Two hand knobs on each bicycle repair stand tighten M10 screws, so 40,000 a year are needed, and each must pass 5 N m from a wet or gloved hand to a knurled steel core of 14 mm diameter and 10 mm length. Taking the core's bearing face as datum, the knob must enter a 22 mm opening in a domed cover that ends 10.5 mm behind it and lies about 8 mm further forward at 30 mm from the axis, leave finger room beyond that, and clear a rod that reaches 24 mm back and carries a 12 mm washer and a screw head up to 28.9 mm. The rod's end must be reachable for assembly, and a press-in cap will close the hole afterwards.

For 5 N m I want a wide grip: on a head 60 mm across, three fingers pushing about 27 mm out need 5/(3 x 0.027) = 62 N each. Three lobes with a 23 mm waist radius keep wet hands from slipping.

The knob is moulded in PA6-GF30 directly over the knurled core, so the knurl carries the torque. The core stands 0.5 mm proud, which makes steel, not plastic, take the thrust.

A hub of 20 mm diameter passes the 22 mm opening. It is 17 mm long, so the lobes start 7 mm behind the opening's edge. That alone is too little for a finger, but the cover curves away, and at the lobes' tips the gap is about 7 + 8 = 15 mm, so fingertips can curl round them. Behind the core, a bore that grows from 13 to 13.4 mm clears the 12 mm washer. It widens to a 17 mm seat, 6 mm deep, for the cap.

The lobed head is 13 mm deep but hollow, with 2.8 mm walls. That avoids a thick section and leaves the open side facing away from the user.

The model, in CadQuery:

```python
"""Hand knob, two on each stand.

Z points from the core toward the cap; z = 0 is the plastic's front face,
0.5 mm behind the core's bearing face.
"""

from math import radians, tan
import cadquery as cq

DRAFT = 0.6  # moulded walls
CORE_D, CORE_LEN, CORE_CHAMFER = 14, 10, 0.5  # the knurled steel in each knob
KNOB_R, KNOB_WAIST, KNOB_T, KNOB_WALL, KNOB_HUB_D, KNOB_HUB_LEN, KNOB_PROUD = 30, 23, 13, 2.8, 20, 17, 0.5
KNOB_SCALLOP = 45
CAP_SEAT = 17


def slope(length, angle=DRAFT):
    return length * tan(radians(angle))


def turned(*points):
    """A solid about Z from its (radius, height) corners."""
    return cq.Workplane("XZ").polyline(points).close().revolve(360, (0, 0, 0), (0, 1, 0))


def knob_outline(inset=0):
    """The three-lobed outline, with a scallop on +x."""
    return (
        cq.Sketch()
        .circle(KNOB_R - inset)
        .parray(KNOB_WAIST + KNOB_SCALLOP, 0, 360, 3)
        .circle(KNOB_SCALLOP + inset, mode="s")
        .reset()
        .vertices()
        .fillet(9 - inset)
        .reset()
    )


def knob_plane():
    """The underside of the grip, turned to put a lobe on +x."""
    return cq.Workplane("XY").transformed(offset=(0, 0, KNOB_HUB_LEN), rotate=(0, 0, 60))


KNOB_TOP = KNOB_HUB_LEN + KNOB_T

hub, seat = KNOB_HUB_D / 2, CORE_LEN - KNOB_PROUD

grip = (
    knob_plane()
    .placeSketch(knob_outline())
    .extrude(KNOB_T, taper=3)
    .faces(">Z")
    .edges()
    .fillet(2.5)
)
hollow = knob_plane().placeSketch(knob_outline(KNOB_WALL)).extrude(KNOB_T - KNOB_WALL, taper=3)

stem = turned(
    (0, 0),
    (hub - 0.2, 0),
    (hub, KNOB_HUB_LEN),
    (hub + 1.5, KNOB_HUB_LEN + 4),
    (hub + 1.6, KNOB_TOP - 1),
    (0, KNOB_TOP - 1),
)
bore = turned(
    (0, 0),
    (CORE_D / 2, 0),
    (CORE_D / 2, seat - CORE_CHAMFER),
    (CORE_D / 2 - CORE_CHAMFER, seat),
    (CORE_D / 2 - 0.3, KNOB_TOP - 6),
    (CAP_SEAT / 2 - slope(6), KNOB_TOP - 6),
    (CAP_SEAT / 2, KNOB_TOP),
    (0, KNOB_TOP),
)

result = grip.cut(hollow).union(stem).cut(bore)
```
